The tool flange of a robot wrist is turned through a small gear train. This gear starts the train, and its hub is also one of the wrist's two trunnions.

Datum: the reducer's output face, z into the wrist.

- Reducer output: 38 mm across, centring bore 10 mm and 4 mm deep, six M5 threads 10 mm deep on a 27 mm circle. The reducer's case stands still round it and ends at z = -1.1.
- Idler: 18 teeth, module 1.5, 20°, axis 42.67 mm away and adjustable, teeth from z = 0 to 7.2.
- Bearing: 45 × 58 × 7 from z = 11 to 18, its inner ring on this part. Its outer ring is pressed into the wrist housing first, and the reducer on the other trunnion locates that housing.
- A torch cable passes just beyond z = 18; nothing may stand out there.
- Room round the teeth: 63.4 mm across.
- Torque 8.6 N m in work; about 400 N across the trunnion.
- Runs in grease; 1,000 a year.

With the idler's place and module given, 39 teeth fit, 61.5 mm over the tips. The tooth force is 8.6 / 0.02925 = 294 N. On the small idler that makes about 700 MPa of contact stress, too much for soft steel over years. I use 16MnCr5, hobbed soft and then case hardened.

Gear and trunnion are one piece, so the bearing and the teeth share an axis. The journal is 44.96 mm across, for a bearing that slides on and is held by retaining compound. The wrist housing sets the bearing's place, and the hub must slide freely to its own. So the 49 mm shoulder stands at z = 10.5, 0.5 mm short of the bearing. At z = 11 there would be no gap, and parts slightly off size would make it press on the inner ring as the reducer is screwed down. The seats are ground after hardening; the tooth flanks are not.

A 10 mm spigot centres the gear in the reducer. Six M5 heads sit in counterbores 6 mm deep, 1 mm below the end face and clear of the cable.

The model, in CadQuery:

```python
"""Spur gear, drawn in the reducer's own frame: the output face is at z = -29, and the wrist lies toward -z."""

import math
import cadquery as cq


def tooth_half(module, count, backlash, r):
    """Half the angle that a 20 degree involute tooth takes up at radius r."""
    pitch, pressure = module * count / 2, math.radians(20)
    involute = lambda a: math.tan(a) - a
    return (math.pi * module / 2 - backlash) / (2 * pitch) + involute(pressure) - involute(math.acos(min(pitch * math.cos(pressure) / r, 1)))


def teeth(module, count, backlash, z0, z1):
    """An involute spur gear of 20 degrees, with a tooth on +x."""
    pitch = module * count / 2
    base, root, tip = pitch * math.cos(math.radians(20)), pitch - 1.25 * module, pitch + module
    half = lambda r: tooth_half(module, count, backlash, r)
    at = lambda r, a: (r * math.cos(a), r * math.sin(a))
    low, step = max(base, root), 2 * math.pi / count
    radii = [low + (tip - low) * (k / 5) ** 2 for k in range(6)]

    profile = cq.Workplane("XY", origin=(0, 0, z0)).moveTo(*at(root, -half(low)))
    for a in (k * step for k in range(count)):
        rising = [at(r, a - half(r)) for r in radii]
        falling = [at(r, a + half(r)) for r in reversed(radii)]
        if low > root:
            profile = profile.lineTo(*rising[0])
        profile = (
            profile.spline(rising[1:], includeCurrent=True)
            .threePointArc(at(tip, a), falling[0])
            .spline(falling[1:], includeCurrent=True)
        )
        if low > root:
            profile = profile.lineTo(*at(root, a + half(low)))
        profile = profile.threePointArc(at(root, a + step / 2), at(root, a + step - half(low)))
    return profile.close().extrude(z1 - z0)


def turned(profile):
    """A profile of (radius, height) revolved about Z."""
    return cq.Workplane("XZ").polyline(profile).close().revolve(360, (0, 0, 0), (0, 1, 0))


FIT = 0.02  # off a spigot that slides into an H7 seat
REACH = 29
CENTRING = 10
OUTPUT_PCD, OUTPUT_COUNT, OUTPUT_CLEARANCE = 27, 6, 5.5
OUTPUT_GRIP = 12  # what the head clamps
CENTRING_L = 3
BEARING_6809 = (45, 58, 7)


def centring_spigot(centring, z):
    """From the face at z into the centring bore of a strain wave unit's output."""
    r = (centring - FIT) / 2
    return [(0, z + CENTRING_L), (r - 0.5, z + CENTRING_L), (r, z + CENTRING_L - 0.5), (r, z), (0, z)]


MODULE6 = 1.5
SUN = 39
GEAR6_W = 10
TEETH6_W = 7.2
BACKLASH6 = 0.04
SUN_GAP = 0.5  # from the shoulder to the bearing, which the wrist housing places
SUN_Z0, SUN_JOURNAL_R, SUN_SHOULDER_D, SUN_SHOULDER = -REACH - TEETH6_W, BEARING_6809[0] / 2 - FIT, 49, -REACH - GEAR6_W - 1 + SUN_GAP
SUN_END = SUN_SHOULDER - SUN_GAP - BEARING_6809[2]
SUN_HUB = [(0, SUN_END), (SUN_JOURNAL_R - 0.5, SUN_END), (SUN_JOURNAL_R, SUN_END + 0.5), (SUN_JOURNAL_R, SUN_SHOULDER), (SUN_SHOULDER_D / 2, SUN_SHOULDER), (SUN_SHOULDER_D / 2, SUN_Z0), (0, SUN_Z0)]

gear = (
    teeth(MODULE6, SUN, BACKLASH6, SUN_Z0, -REACH)
    .union(turned(SUN_HUB))
    .union(turned(centring_spigot(CENTRING, -REACH)))
    .faces("<Z")
    .workplane(origin=(0, 0, 0))
    .polarArray(OUTPUT_PCD / 2, 0, 360, OUTPUT_COUNT)
    .cboreHole(OUTPUT_CLEARANCE, 9.5, -REACH - SUN_END - OUTPUT_GRIP)
)

result = gear
```
